Vanes divide the cells of an oil-free vacuum pump: thrown outward at 1,430 rpm, they slide on the wall of a 120 mm iron bore, 95 mm long between flat end walls. The rotor is 103.8 mm across, its axis 8 mm above the bore's. Each slot is 4 mm wide, runs parallel to a radius but 20 mm to one side of it, and has its floor 8 mm along from the axis. No oil or grease is allowed, the iron reaches about 145 °C, and up to 0.9 bar may act across one vane. At least half of its height must stay in the slot. The pumps use 21,000 a year, and worn sets are replaced in service.

Without oil, the vane has to be its own lubricant, so it is carbon graphite, sawn from plate and ground. One constant section suits both steps.

Thickness is 3.92 mm, which leaves 0.08 mm to slide in the slot; length is 94.9 mm, 0.1 mm less than the cylinder. The height of 38 mm clears the slot's floor by about 2 mm when the vane is pushed right in, and keeps about 20 mm guided when it is right out. There, 0.9 bar on 18 mm of free height gives about 154 N and 6 MPa at the slot's mouth, low for this material.

Because the slot is offset, the bore meets the tip at 10° to 27° from square. I bevel the tip at 30°, steeper than that, and leave a 0.8 mm land. Contact therefore stays on the edge between land and bevel, which wears in to fit the bore.

The part in OpenSCAD (millimetres):

```openscad
// Vane.

$fn = 96;

vane_t = 3.92;
vane_h = 38;
vane_length = 94.9;
vane_land = 0.8;
vane_bevel = 30;

vane_section = [
    [0, -vane_t / 2],
    [vane_h - (vane_t - vane_land) * tan(vane_bevel), -vane_t / 2],
    [vane_h, vane_t / 2 - vane_land],
    [vane_h, vane_t / 2],
    [0, vane_t / 2]
];

module vane() {
    linear_extrude(height = vane_length)
        polygon(vane_section);
}

vane();
```
